Design the worm of a self-locking slew drive that must hold a solar tracker against storms: it turns a 62-tooth wheel (module 2, 25° flanks, right-hand helix of 2.7°, 124.1 mm pitch circle, 127.1 mm over the tips) whose axis lies 80 mm away, and takes up to 32 kN of thrust either way, shared by about seven teeth. Measured from the throat, tapered bearings of 25 mm bore and 22 mm width stand with their backs at 40 mm on each side, a 22 mm seal lip runs between 66 and 73 mm, and a 12 mm motor shaft reaches in from outside to 52 mm, bringing 25 N m through a key 4 mm wide that lies between 60 and 74 mm. The worm goes in endways through a 52 mm bore; the shop, which makes 3,000 a year, can't grind or lap a thread.

To share the thrust among seven teeth, the thread follows the wheel through 21° on each side of the throat. It has one start, and its lead angle of 3.2° is well under the friction angle at rest, about 7.5°, so the wheel can't drive it. The flanks fall back by 0.08 mm at the ends, so teeth enter unloaded. The crests reach 47.8 mm, which passes the 52 mm bore.

As the thread can't be finished after hardening, I chase it on the lathe in 31CrMoV9 bar and nitride it, which distorts little. The groove's root is round. The journals are ground, 0.02 mm over the bearing bore for a press fit, against shoulders on a 32 mm neck.

The input bore is 26 mm deep. At 25 N m the key presses with 4.2 kN on about 1.5 × 14 mm, or 200 MPa. A 16.4 mm recess behind the keyway gives the slotting tool's chip somewhere to go.

CAD program (FreeCAD, mm):

```python
"""Worm shaft."""

import FreeCAD as App
import Part
from FreeCAD import Vector
from math import acos, cos, degrees, radians, sin, sqrt, tan

MODULE = 2
TEETH = 62
PRESSURE_ANGLE = 25
CENTRES = 80
HELIX = 2.7  # of the wheel: the thread's lead angle is 3.2 at the throat and less toward its ends
ADDENDUM = 0.75 * MODULE
PITCH_D = MODULE * TEETH / cos(radians(HELIX))
WRAP, END_RELIEF = 21, 0.08  # degrees of the wheel to each side of the throat; how far the flanks fall back there, so that they enter unloaded
THROAT_R, TURNS = PITCH_D / 2 - MODULE, int(WRAP * TEETH / 360) + 1
WORM_BORE, WORM_T, WORM_B = 25, 22, 22
SEAT_CORNER = 0.6
CONE_TIGHT = 0.02
JOURNAL_D = WORM_BORE + CONE_TIGHT
SHIM_T = 0.5
SMALL_EDGE = 0.5
LEAD_IN = 1
LIP_LEAD = 1.5
LEAD_IN_ANGLE = 30
LEAD_IN_R, LIP_LEAD_R = (length * tan(radians(LEAD_IN_ANGLE)) for length in (LEAD_IN, LIP_LEAD))
DRILL_ANGLE = 140
BOSS_OUT = 70
SPIGOT_L = 7.5
NECK_D, NOSE_D, NOSE_Z = 32, 22, 76
CREST_R, CREST_Z = CENTRES - THROAT_R * cos(radians(WRAP)), THROAT_R * sin(radians(WRAP))
NECK_Z = CREST_Z + CREST_R - NECK_D / 2
SHOULDER_Z = BOSS_OUT - SPIGOT_L - SHIM_T - WORM_T
JOURNAL_Z = SHOULDER_Z + WORM_B
INPUT_D, INPUT_DEPTH, KEY_W, KEY_TOP, KEY_L = 12, 26, 4, 7.8, 18  # for a motor shaft with a DIN 6885 key
CHIP_ROOM_D, CHIP_ROOM_W, CENTRE_DEPTH = 16.4, 3, 4


def turned(outline):
    """Revolves corners (radius, z) about the z axis; a third number rounds that corner, which must be square."""
    corners = [Vector(corner[0], 0, corner[1]) for corner in outline]
    edges, start = [], corners[0]
    for i in range(1, len(corners)):
        corner = corners[i]
        if len(outline[i]) == 3:
            radius = outline[i][2]
            before = (corners[i - 1] - corner).normalize() * radius
            after = (corners[i + 1] - corner).normalize() * radius
            middle = corner + (before + after) * (1 - sqrt(0.5))
            edges.append(Part.LineSegment(start, corner + before).toShape())
            edges.append(Part.Arc(corner + before, middle, corner + after).toShape())
            start = corner + after
        else:
            edges.append(Part.LineSegment(start, corner).toShape())
            start = corner
    edges.append(Part.LineSegment(start, corners[0]).toShape())
    return Part.Face(Part.Wire(edges)).revolve(Vector(0, 0, 0), Vector(0, 0, 1), 360)


def mirrored(corners):
    """The same corners on the other side of z = 0, in reverse order."""
    return [(r, -z, *radius) for r, z, *radius in corners[::-1]]


def drill_point(d):
    return d / 2 / tan(radians(DRILL_ANGLE / 2))


def half_tooth(r):
    """Half the angle that a tooth without backlash takes up at radius r of the wheel."""
    at_pitch = radians(PRESSURE_ANGLE)
    at_r = acos(PITCH_D / 2 * cos(at_pitch) / r)
    return 90 / TEETH + degrees(tan(at_pitch) - at_pitch - tan(at_r) + at_r)


def half_groove(r, angle):
    """The same for the worm's groove, where the worm has turned by angle from the throat: a tooth and the end relief."""
    return half_tooth(r) + degrees(END_RELIEF * (angle / TEETH / WRAP) ** 8 / (PITCH_D / 2))


def groove_section(angle):
    """The worm's groove at that angle, with a round root, turned to its place about the z axis."""
    radii = THROAT_R - SMALL_EDGE, PITCH_D / 2, PITCH_D / 2 + ADDENDUM
    left, right = ([App.Rotation(Vector(0, 1, 0), side * half_groove(r, angle)).multVec(Vector(-r, 0, 0)) for r in radii]
                   for side in (1, -1))
    flank = Part.Arc(*left)
    # The root leaves the flank along its tangent
    tangent = flank.tangent(flank.LastParameter)[0]
    chord = right[-1] - left[-1]
    root_height = chord.Length / 2 * tan(tangent.getAngle(chord) / 2)
    root = left[-1] + chord * 0.5 - Vector(root_height, 0, 0)
    tooth = Part.Wire([
        flank.toShape(),
        Part.Arc(left[-1], root, right[-1]).toShape(),
        Part.Arc(*right[::-1]).toShape(),
        Part.LineSegment(right[0], left[0]).toShape(),
    ])
    on_wheel = App.Placement(Vector(CENTRES, 0, 0), App.Rotation(Vector(0, 1, 0), angle / TEETH))
    tooth.Placement = App.Placement(Vector(0, 0, 0), App.Rotation(Vector(0, 0, 1), angle)) * on_wheel
    return tooth


def worm_groove(turn):
    """One turn of the groove; turn 0 is at the throat."""
    angles = [360 * turn + step for step in range(-180, 181, 20)]
    return Part.makeLoft([groove_section(angle) for angle in angles], True, False, False, 8)


neck, journal, nose, bore = NECK_D / 2, JOURNAL_D / 2, NOSE_D / 2, INPUT_D / 2
bottom, key_end = NOSE_Z - INPUT_DEPTH, NOSE_Z - KEY_L
half = [(CREST_R, CREST_Z), (neck, NECK_Z), (neck, SHOULDER_Z), (journal, SHOULDER_Z, SEAT_CORNER),
        (journal, JOURNAL_Z - SMALL_EDGE), (journal - SMALL_EDGE, JOURNAL_Z)]
centre = [(0, CENTRE_DEPTH - JOURNAL_Z), (CENTRE_DEPTH * tan(radians(LEAD_IN_ANGLE)), -JOURNAL_Z)]
worm = turned([*centre, *mirrored(half), *half, (nose, JOURNAL_Z, SEAT_CORNER), (nose, NOSE_Z - LIP_LEAD), (nose - LIP_LEAD_R, NOSE_Z),
               (bore + LEAD_IN_R, NOSE_Z), (bore, NOSE_Z - LEAD_IN), (bore, bottom), (0, bottom - drill_point(INPUT_D))])

# Throat and thread
worm = worm.cut(Part.makeTorus(CENTRES, THROAT_R))
for turn in range(-TURNS, TURNS + 1):
    worm = worm.cut(worm_groove(turn))

# Keyway, with room for the chip behind it
worm = worm.cut(Part.makeBox(KEY_TOP, KEY_W, KEY_L, Vector(0, -KEY_W / 2, key_end)))
worm = worm.cut(Part.makeCylinder(CHIP_ROOM_D / 2, CHIP_ROOM_W, Vector(0, 0, key_end - CHIP_ROOM_W)))

result = worm
Part.show(result)
```
